Design the fixed pin on which the wrist of a test arm swings by hand, ±90°, about a vertical axis.

Datum is the underside of the arm link. Above it the link has a seat 28 across and 20 deep, open to screws from the top. The seat's roof has two clearance holes for M6, 7 either side of the axis along the link, and a 6 mm dowel hole 8 to the left of the axis, looking out along the link. The wrist's top face lies 18 mm below datum. Its bronze bush has a bore of 25 and a length of 30. Under the bush come a 1.5 mm thrust washer and a cap 33 across, which must be held on the pin. The wrist carries a 6 mm dowel, 19 mm from the axis and standing 4 mm proud, which your part must stop at both ends of the swing. At mid-swing this dowel lies straight out along the link.

Hanging load: 11 kg, with a moment of 19 N m. A push against the stop may reach 20 N m. 300 a year.

One turned piece of C45 does everything. Its 27.97 seat is 19.5 long, half a millimetre short, so that the 42 collar and not the end bears on the link. Two M6 threads pull it up, and a 6 mm dowel hole 8 off the axis keeps it from turning.

The journal is 24.95 across. 19 N m bends it with 19,000 / 1,525 = 12 MPa, so the bush sets the diameter, not strength. It is 31.7 long: bush, washer and 0.2 of end play. An M8 thread in its end holds the cap.

The stop is a track milled 5 deep into the collar's underside, 8 wide at 19.5 radius. It breaks out through the rim, since the dowel reaches past it, and its ends stop the dowel at ±90°.

The model, in CadQuery:

```python
"""Pivot pin. The wrist's dowel runs in the track under its collar."""

import math
import cadquery as cq

PIVOT_SWEEP = 90
SPACER_D, SPACER_H, PIN_D, PIN_SEAT_D, PIN_SEAT, PIN_SCREW, PIN_DOWEL = 42, 18, 25, 28, 20, 7, 8
BUSH_H = 30
THRUST_T = 1.5
END_PLAY = 0.2
DOWEL_D = 6
DOWEL_LENGTH = 20
DOWEL_R = 19
TRACK_R = 19.5
TRACK_W = 8
TRACK_DEEP = 5
PITCH = {3: 0.5, 4: 0.7, 5: 0.8, 6: 1, 8: 1.25, 10: 1.5, 12: 1.75}
SIDES = (-1, 1)


def polar(r, degrees):
    return r * math.cos(math.radians(degrees)), r * math.sin(math.radians(degrees))


def tap(points, d, depth):
    """Blind threads, with the core hole three pitches deeper."""
    return points.cboreHole(d - PITCH[d], d, depth, depth + 3 * PITCH[d])


def arc_slot(plane, r, half_angle, width):
    inner, outer = r - width / 2, r + width / 2
    return (
        plane.moveTo(*polar(inner, -half_angle))
        .threePointArc(polar(inner, 0), polar(inner, half_angle))
        .tangentArcPoint(polar(outer, half_angle), relative=False)
        .threePointArc(polar(outer, 0), polar(outer, -half_angle))
        .tangentArcPoint(polar(inner, -half_angle), relative=False)
        .close()
    )


def turn(*profile):
    """Revolves corners (diameter, z) about the z axis."""
    return cq.Workplane("XZ").polyline([(d / 2, z) for d, z in profile]).close().revolve(360, (0, 0, 0), (0, 1, 0))


PIN_END, PIN_COLLAR = -SPACER_H - BUSH_H - THRUST_T, END_PLAY - SPACER_H
TRACK_ANGLE = PIVOT_SWEEP - math.degrees(math.acos((TRACK_R**2 + DOWEL_R**2 - ((TRACK_W - DOWEL_D) / 2) ** 2) / (2 * TRACK_R * DOWEL_R)))


def make_elbow_pin():
    """z = 0 is the underside of the link that holds it; x points out along the link."""
    seat, journal, collar = PIN_SEAT_D - 0.03, PIN_D - 0.05, PIN_COLLAR
    pin = turn((0, PIN_END), (journal - 2, PIN_END), (journal, PIN_END + 1), (journal, collar), (SPACER_D, collar), (SPACER_D, 0),
               (seat, 0), (seat, PIN_SEAT - 1.5), (seat - 2, PIN_SEAT - 0.5), (0, PIN_SEAT - 0.5))
    pin = tap(pin.faces(">Z").workplane(origin=(0, 0, 0)).pushPoints([(s * PIN_SCREW, 0) for s in SIDES]), 6, 13)
    pin = pin.faces(">Z").workplane(origin=(0, 0, 0)).pushPoints([(0, PIN_DOWEL)]).hole(DOWEL_D, DOWEL_LENGTH / 2)
    return tap(pin.faces("<Z").workplane(origin=(0, 0, 0)), 8, 16)


track = arc_slot(cq.Workplane("XY", origin=(0, 0, PIN_COLLAR)), TRACK_R, TRACK_ANGLE, TRACK_W).extrude(TRACK_DEEP)

result = make_elbow_pin().cut(track)
```
